We need 72,000 of these a year, twelve for each pipette. A common rail moves them, and each draws air through a 10 mm bore. Heights are in mm from the rail's underside.

- Rail: 2 thick, with an open slot 2.7 wide for each piston. On top, round the slot's end, is a nest 5.5 across and 0.3 deep. An O-ring, 2.5 × 1.5, lies in it and should be squeezed to 1.25, so that the piston has no lost motion.
- Bore: at the lowest point of travel its floor is at −28; at the highest its straight part begins at −21.2.
- Rubber seal: 3.6 high when fitted. From its lower end, a collar with a 6.6 bore lies at 1.6 to 2.4, and a bead with a 5.2 bore at 2.4 to 3.6. Free, the bead stands up to 3.85, and its groove should squeeze it by 0.25.

Each piston meets about 0.6 N of drag and 0.05 bar. It sees sample vapour, grease and the autoclave at 121 °C.

The load is about 1 N, 0.6 of drag and 0.4 from 0.05 bar on 78.5 mm². Heat and fit therefore decide the design, not strength. PEI keeps its shape at 121 °C and moulds accurately at this number.

The piston reaches 27.5 mm below the rail, which leaves 0.5 mm over the bore's floor. Its nose is 7 mm across, so the seal's collar is stretched over it. A groove 5.2 mm across and 1.2 mm high holds the bead. Above it a thin land of 9.8 mm backs the seal and guides the piston in the bore. The stem is 4 mm.

At the top a 2.5 mm neck slides into the rail's slot. The head is 5.5 mm across and stands 2.95 mm above the stem's shoulder: 1.7 mm of rail and 1.25 mm of squeezed O-ring. The ring thus pulls the shoulder against the rail.

The mould parts along the axis, but an unsplit core forms the nose, so no seam runs under the collar. A 2.6 mm hole in it evens the wall.

The model, in CadQuery:

```python
"""Piston. An O-ring under its head draws its shoulder up against the rail.
Its lower end is z = 0, so the rail's underside is at z = 27.5. Only PISTON_Z, RAIL_Z and NEST_Z are heights in the pipette, over the ends of its tip cones."""

import cadquery as cq

DRAFT = 0.6
PLAY = 0.2
BORE = 10
PISTON_Z, SEAL_Z, SEAL_TOP, NOSE_D, HUB_D, STEM_D, STEM_NECK = 30.5, 2.4, 3.6, 7, 5.2, 4, 2.5
RAIL_Z = 58
RAIL_T = 2
STEM_CORD, STEM_GLAND, NEST = 1.5, 1.25, 0.3  # the piston's O-ring, free and squeezed, and its nest in the rail
NEST_Z = RAIL_Z + RAIL_T - NEST

neck, head, land = RAIL_Z - PISTON_Z, NEST_Z + STEM_GLAND - PISTON_Z, (BORE - PLAY) / 2
rim = STEM_NECK / 2 + STEM_CORD
piston = (
    cq.Workplane("XZ")
    .polyline([(0, 0), (NOSE_D / 2 - 0.5, 0), (NOSE_D / 2, 0.6), (NOSE_D / 2, SEAL_Z), (HUB_D / 2, SEAL_Z), (HUB_D / 2, SEAL_TOP), (land, SEAL_TOP), (land, SEAL_TOP + 1.4),
               (STEM_D / 2, SEAL_TOP + 2), (STEM_D / 2, neck), (STEM_NECK / 2, neck), (STEM_NECK / 2, head), (rim, head), (rim, head + 1.3), (0, head + 1.3)])
    .close()
    .revolve(360, (0, 0, 0), (0, 1, 0))
    .cut(cq.Workplane("XY").circle(2.6 / 2).extrude(SEAL_TOP, taper=DRAFT))
)

result = piston
```
